The hand of a handling robot sits on a tube that both rolls and slides in and out. This gear is fixed on the tube and rolls it, while sliding along a long pinion.

- Pinion: module 1.5, 18 teeth, 20° pressure angle, hardened. Centres: 66 mm.
- Tube: stainless steel, with a seat 72.07 mm across and a 60 mm bore. The gear fills the 11.5 mm between a shoulder 75 mm across and the tube's bearing.
- Bearing: its inner ring is about 76 mm across at the face, and its outer ring must not be touched.
- The housing round the gear has a 110 mm bore.
- The bearing sits in a yoke that slides with the gear but doesn't roll. The yoke's rim stands 1 mm proud of the bearing's face, toward the teeth. Beside the teeth it carries a nut 23 mm across, 66 mm from the tube's axis.
- Torque: 45 N m rated, 70 N m when the clutch slips, in both directions.
- Sliding stroke: 150 mm, under load.
- Greased. Five a year.

Centres of 66 mm and an 18-tooth pinion ask for 2 × 66 / 1.5 − 18 = 70 teeth. The tips then measure 108 mm and clear the housing by 1 mm and the yoke's nut by 0.5 mm.

The toothed part is 10 mm wide. At 70 N m the tooth force is 70 / 0.0525 = 1,330 N, and with a form factor of 0.43 the root sees about 207 MPa. The flanks also rub along the pinion when the hand slides, so I choose 42CrMo4, hobbed and then hardened.

The remaining 1.5 mm is a low boss, 76 mm across, that meets only the bearing's inner ring. It holds the teeth 0.5 mm off the yoke's rim.

A keyway would cut into a tube wall of 6 mm. Instead the bore is ground to 72 mm and pressed on with 0.07 mm. I estimate that this grips with over 200 N m, about three times what the clutch lets through. A chamfer at the shoulder end starts the press.

The part in CadQuery (millimetres):

```python
"""Roll gear. z runs along the tube's axis: the bearing's face is at 169, and the tube's shoulder at 180.5."""

import math
import cadquery as cq


def polar(radius, angle):
    return radius * math.cos(math.radians(angle)), radius * math.sin(math.radians(angle))


LEAD_IN = 0.5
BACKLASH = 0.2
YOKE_BEARING = (70, 90, 10)
YOKE_BEARINGS_Z = (144, 159)
ROLL_MODULE = 1.5
ROLL_TEETH = (18, 70)
ROLL_GEAR_Z = (170.5, 180.5)


def gear_outline(plane, module, teeth):
    """Involute teeth of 20 degrees, the first on +x."""
    pitch_r, pressure = module * teeth / 2, math.radians(20)
    base, tip, root = pitch_r * math.cos(pressure), pitch_r + module, pitch_r - 1.25 * module

    def involute(angle):
        return math.tan(angle) - angle

    def half(r):
        return math.degrees(
            (math.pi / 2 * module - BACKLASH) / (2 * pitch_r) + involute(pressure) - involute(math.acos(base / r))
        )

    radii, step = [root + (tip - root) * (k / 4) ** 1.5 for k in range(5)], 360 / teeth
    outline = plane.moveTo(*polar(root, -half(root)))
    for k in range(teeth):
        rise = [polar(r, k * step - half(r)) for r in radii]
        fall = [polar(r, k * step + half(r)) for r in reversed(radii)]
        outline = (
            outline.spline(rise[1:], includeCurrent=True)
            .threePointArc(polar(tip, k * step), fall[0])
            .spline(fall[1:], includeCurrent=True)
            .threePointArc(polar(root, (k + 0.5) * step), polar(root, (k + 1) * step - half(root)))
        )
    return outline.close()


GEAR_BOSS = YOKE_BEARINGS_Z[1] + YOKE_BEARING[2]
ROLL_GEAR = (72, 76)  # diameters of the bore and the boss


def make_roll_gear():
    boss = (
        cq.Workplane("XY", origin=(0, 0, GEAR_BOSS))
        .circle(ROLL_GEAR[1] / 2)
        .extrude(ROLL_GEAR_Z[0] - GEAR_BOSS)
    )
    return (
        gear_outline(cq.Workplane("XY", origin=(0, 0, ROLL_GEAR_Z[0])), ROLL_MODULE, ROLL_TEETH[1])
        .extrude(ROLL_GEAR_Z[1] - ROLL_GEAR_Z[0])
        .union(boss)
        .faces(">Z")
        .workplane(origin=(0, 0, ROLL_GEAR_Z[1]))
        .hole(ROLL_GEAR[0])
        .faces(">Z")
        .edges(cq.selectors.RadiusNthSelector(0))
        .chamfer(LEAD_IN)
    )


result = make_roll_gear()
```
